- Closes the outer end of the reducer that tilts a robot's wrist, and keeps its grease in and cardboard dust out.
- Reducer's end: flat ring from 130 to 182 mm across, a 130 bore 4 mm deep inside it, eight M5 threads on a 156 circle.
- Turning parts inside come no nearer than 5 mm below that flat ring.
- Fresh grease is pumped in through an M6 nipple on the axis, from outside.
- Boxes may knock against it; no other load.
- It hangs at the end of the arm, so mass matters. At most 35 mm may stand out, nipple included.
- Quantity: 400 a year.

Everything here is round and about one axis, so it is turned from aluminium bar, with no pattern to keep for a simple lid.

A spigot 3 mm long enters the 130 bore and centres the cover, 2 mm clear of the turning parts. The outside is 180 mm across and 18 mm thick, just inside the reducer's edge. The spigot slides in with 0.05 mm of play and seals nothing, so the flat ring gets an unbroken bead of flange sealant, inside the screw circle, before the cover goes on.

Solid, it would weigh about 1.35 kg. Hollowing it from behind, 116 mm across and 11 deep, saves 0.3 kg and gives the new grease room to spread from the middle. The 10 mm that remains stands knocks and holds the nipple's thread. The rim stays full thickness under the eight M5 screws, whose heads are sunk 6 mm so that nothing catches on them.

The part in CadQuery (millimetres):

```python
"""Wrist cover. z = 0 is the spigot's inner end; the reducer's flat ring lies at z = 3, and +z points outward."""

import cadquery as cq

FOREARM_ANGLE = 8
LEAD_IN = 0.5
SLIP = 0.05
CLEAR = {3: 3.4, 4: 4.5, 5: 5.5, 6: 6.6, 8: 9, 10: 11, 12: 13.5, 16: 17.5}

SPIGOT_R = (130 - SLIP) / 2
FLANGE_R = 180 / 2
BORE_R = 116 / 2
RING_Z = 3
BORE_DEPTH = 11
LENGTH = 21

# Points (r, z), with a lead-in on each standing edge
profile = [
    (0, BORE_DEPTH),
    (BORE_R, BORE_DEPTH),
    (BORE_R, LEAD_IN),
    (BORE_R + LEAD_IN, 0),
    (SPIGOT_R - LEAD_IN, 0),
    (SPIGOT_R, LEAD_IN),
    (SPIGOT_R, RING_Z),
    (FLANGE_R - LEAD_IN, RING_Z),
    (FLANGE_R, RING_Z + LEAD_IN),
    (FLANGE_R, LENGTH - LEAD_IN),
    (FLANGE_R - LEAD_IN, LENGTH),
    (0, LENGTH),
]
part = cq.Workplane("XZ").polyline(profile).close().revolve(360, (0, 0, 0), (0, 1, 0))

# screw holes
part = (
    part.faces(">Z")
    .workplane(origin=(0, 0, LENGTH))
    .polarArray(78, -FOREARM_ANGLE, 360, 8)
    .cboreHole(CLEAR[5], 10, 6)
)

# grease way, tapped M6
part = part.faces(">Z").workplane(origin=(0, 0, LENGTH)).hole(6)

result = part
```
